- Job: hold the lower side of a warehouse vehicle's removable sheet shell to its steel base plate, near each corner.
- Datum: the top of the base plate (steel, 10 mm thick), directly below the shell screw.
- The shell wall is upright, 1.5 mm thick, and its inner face lies 1.5 mm inside the plate's edge. The part must back this face.
- The wall has a 6.6 mm hole, 30 mm above the datum, for an M5 × 8 button-head screw driven from outside. There is no access from behind.
- Load: 200 N outward at the screw when someone pulls on the shell.
- The shell comes off for service, so the thread is used repeatedly.
- Dry indoor use; 1,600 a year.

With no access behind the wall, the thread has to be in the part itself. A flat upright tab does this without a bend: laser-cut S355, tapped M5 and welded to the base plate, which is also steel.

At 6 mm thick it gives the screw 7.5 turns of thread, enough for repeated use. The screw reaches 6.5 mm past the wall, so it uses all of them.

The tab is 30 mm wide. A 200 N pull 30 mm above the weld gives 6 N m, and 6,000 / (30 × 6² / 6) = 33 MPa at the foot, which is low for this steel. The weld runs along the inner side only: the wall comes down to 1 mm above the plate, and a bead on the outer side would hold it off the tab. The pull tips the tab about its outer edge, so the weld takes 6,000 / 6 = 1,000 N, or 1,000 / (30 × 3) = 11 MPa in a throat of 3 mm, which is low too.

It stands 42 mm high, so 12 mm remain above the screw's centre. The two upper corners are rounded to 8 mm. The wall's larger hole takes up the error in placing the tab, so the tab needs no slot.

The model, in build123d:

```python
"""Shell tab, drawn flat: x along the wall, y up from the base plate's top, z through the thickness.
BASE_Z, FLOOR and SHELL_SCREW_Z are heights above the ground; FLOOR is the base plate's top."""

from functools import cache
from build123d import *

BASE_Z, FRAME_T = 22, 10
FLOOR = BASE_Z + FRAME_T
SHELL_SCREW_Z = 62
TAB_W, TAB_H, TAB_T = 30, 42, 6


def outline(points):
    """A flat face through corners (x, y) or (x, y, radius)."""
    with BuildSketch(mode=Mode.PRIVATE) as sketch:
        Polygon(*[p[:2] for p in points], align=None)
        for x, y, r in (p for p in points if len(p) > 2):
            fillet(sketch.vertices().sort_by_distance((x, y, 0))[0], r)
    face = sketch.face()
    return face if face.normal_at().Z > 0 else -face


@cache
def make_shell_tab():
    with BuildPart() as tab:
        with BuildSketch():
            add(outline([(-TAB_W / 2, 0), (TAB_W / 2, 0), (TAB_W / 2, TAB_H, 8), (-TAB_W / 2, TAB_H, 8)]))
            with Locations((0, SHELL_SCREW_Z - FLOOR)):
                Circle(5 / 2, mode=Mode.SUBTRACT)
        extrude(amount=TAB_T)
    return tab.part


result = make_shell_tab()
```
